Job: carry the rotor of a 750 W servo motor, drive a belt pulley in front and an encoder coupling behind. z runs rearwards from the mounting face.
- Pulley end: 16 h6, tip at z = -40, key 5 x 5 x 30 flush with the tip, M5 thread in the end.
- A cap with a 20.6 mm hole surrounds the shaft from z = -2.5 to 0.
- Front bearing: bore 20, inner ring 28.6 outside, z = 5.5 to 19.5. It locates the shaft both ways.
- Rotor pieces, bore 21, pushed on from the rear: z = 27 to 91.
- Rear bearing: bore 15, inner ring 21.4 outside, z = 98 to 109, pushed forward by 60 N.
- Coupling: slot 3.9 wide and 3 deep, floor at z = 112.8; it must grip without play.
- Loads: 392 N sideways at z = -35, 147 N thrust either way, 7.16 N m; 5,000 rpm.

The belt's pull stresses the shaft most at the step from 16 to 20 mm: 392 N x 32 mm / 402 mm³ = 31 MPa. Plain C45 carries that easily, so I turn it from bar and grind the seats between centres.

The diameters fall towards the rear from a 24.5 mm collar, so the rotor pieces slide on from one side. The collar stops the rotor and backs the front bearing, and a circlip in a 19 mm groove holds the bearing from the other side. The rotor seat is 0.03 mm oversize for a press fit, the bearing seats 0.01 mm. Grooves 0.2 mm deep at three shoulders let the wheel run out. The 20 mm part leaves 0.3 mm to the cap.

The keyway is 3 mm deep and open at the tip. At the rear a 10 mm stub ends in a milled tang, 4 mm wide, so the 3.9 mm slot has to spring open. A 30° lead-in starts it.

CAD program (CadQuery, mm):

```python
"""Shaft."""

import math
import cadquery as cq

LEAD_IN = 0.5
RELIEF = (1.1, 0.2)  # width and depth of the groove at a seat's shoulder
PITCH = {2: 0.4, 3: 0.5, 4: 0.7, 5: 0.8}
FRONT_BEARING = (20, 47, 14, 28.6)  # 6204
REAR_BEARING = (15, 35, 11, 21.4)  # 6202
FRONT_BEARING_Z = 5.5
REAR_BEARING_Z = 98
CIRCLIP = (19, 1.3, 1.2, 2.6, 4, 2)  # for a 20 shaft
FLANGE_SEAT_END = FRONT_BEARING_Z + FRONT_BEARING[2]
STACK_Z = 30
STACK = 58
TIP_Z = -40
SHAFT_D = 16
SHOULDER_Z = -3
KEY = (5, 30, 3)  # square, length, keyway depth
KEYWAY_W = KEY[0] - 0.02
END_TAP = (8, 11.5)  # thread and drill depth
TIP_CENTRE_D = 5.6
SEAT_FIT = 0.01  # k5 under the bearings
COLLAR_D = 24.5
ROTOR_SEAT_D = 21
ROTOR_FIT = 0.03  # 165 MPa of hoop stress in the cores, and over 100 N m of grip in each
NECK_D = 19
STUB_D = 10
STUB_END = 112.5
TANG = (4, 3)  # width, height
TANG_LEAD = (0.6, 30)  # length and angle of the lead-in on tangs and slots
CENTRE_D = 2.4
BALANCE_RING = (28, 3)  # outside, width


def lean(height, angle):
    """How far a drafted wall leans over its height."""
    return height * math.tan(math.radians(angle))


def section(points):
    """Half a round piece's section, as (radius, z)."""
    return cq.Workplane("XZ").polyline(points).close()


def tapped_hole(size, thread, drilled):
    """A blind tapped hole, down from z = 0, with the drill's point."""
    r = (size - PITCH[size]) / 2
    return section([(0, 0), (size / 2, 0), (size / 2, -thread), (r, -thread), (r, -drilled),
                    (0, -drilled - lean(r, 20))]).revolve(360, (0, 0, 0), (0, 1, 0))


def tang_flats(width):
    """What is milled off the end of a shaft, down from z = 0, to leave a tang along x with its lead-in."""
    length, angle = TANG_LEAD
    flank = [(width / 2 - lean(length, angle), 0), (width / 2, -length), (width / 2, -TANG[1]), (STUB_D, -TANG[1]), (STUB_D, 0)]
    return (
        cq.Workplane("YZ")
        .polyline(flank).close()
        .extrude(STUB_D, both=True)
        .mirror("XZ", union=True)
    )


COLLAR_END = STACK_Z - BALANCE_RING[1]
ROTOR_SEAT_END = STACK_Z + STACK + BALANCE_RING[1] + 1
STUB_Z = REAR_BEARING_Z + REAR_BEARING[2]
CLIP_Z = FRONT_BEARING_Z - CIRCLIP[1]
SHAFT_SEATS = [(SHAFT_D, TIP_Z, SHOULDER_Z), (FRONT_BEARING[0] + SEAT_FIT, SHOULDER_Z, FLANGE_SEAT_END),
               (ROTOR_SEAT_D + ROTOR_FIT, COLLAR_END, ROTOR_SEAT_END), (REAR_BEARING[0] + SEAT_FIT, REAR_BEARING_Z, STUB_Z)]
SHAFT_RELIEFS = [(FRONT_BEARING[0], FLANGE_SEAT_END - RELIEF[0]), (ROTOR_SEAT_D, COLLAR_END), (REAR_BEARING[0], REAR_BEARING_Z)]

end, front, rotor, rear = (d / 2 for d, _, _ in SHAFT_SEATS)
shaft = section([(0, TIP_Z), (end - LEAD_IN, TIP_Z), (end, TIP_Z + LEAD_IN), (end, SHOULDER_Z),
                 (front - LEAD_IN, SHOULDER_Z), (front, SHOULDER_Z + LEAD_IN),
                 (front, CLIP_Z), (CIRCLIP[0] / 2, CLIP_Z), (CIRCLIP[0] / 2, FRONT_BEARING_Z),
                 (front, FRONT_BEARING_Z), (front, FLANGE_SEAT_END),
                 (COLLAR_D / 2, FLANGE_SEAT_END), (COLLAR_D / 2, COLLAR_END), (rotor, COLLAR_END), (rotor, ROTOR_SEAT_END - 1),
                 (rotor - 0.3, ROTOR_SEAT_END), (NECK_D / 2, ROTOR_SEAT_END),
                 (NECK_D / 2, REAR_BEARING_Z), (rear, REAR_BEARING_Z), (rear, STUB_Z - LEAD_IN),
                 (rear - LEAD_IN, STUB_Z), (STUB_D / 2, STUB_Z),
                 (STUB_D / 2, STUB_END - 0.3), (STUB_D / 2 - 0.3, STUB_END), (CENTRE_D / 2, STUB_END),
                 (0, STUB_END - lean(CENTRE_D / 2, 60))]).revolve(360, (0, 0, 0), (0, 1, 0))

for d, z in SHAFT_RELIEFS:
    groove = (
        cq.Workplane("XY", origin=(0, 0, z))
        .circle(d / 2 + 1)
        .circle(d / 2 - RELIEF[1])
        .extrude(RELIEF[0])
    )
    shaft = shaft.cut(groove)

end_hole = tapped_hole(5, *END_TAP).rotate((0, 0, 0), (1, 0, 0), 180).translate((0, 0, TIP_Z))
tip_centre = section([(0, TIP_Z), (TIP_CENTRE_D / 2, TIP_Z),
                      (0, TIP_Z + lean(TIP_CENTRE_D / 2, 60))]).revolve(360, (0, 0, 0), (0, 1, 0))
keyway = (
    cq.Workplane("YZ", origin=(SHAFT_D / 2 - KEY[2], 0, TIP_Z))
    .slot2D(2 * KEY[1], KEYWAY_W, 90)
    .extrude(KEY[0])
)

result = (
    shaft
    .cut(end_hole)
    .cut(tip_centre)
    .cut(keyway)
    .cut(tang_flats(TANG[0]).translate((0, 0, STUB_END)))
)
```
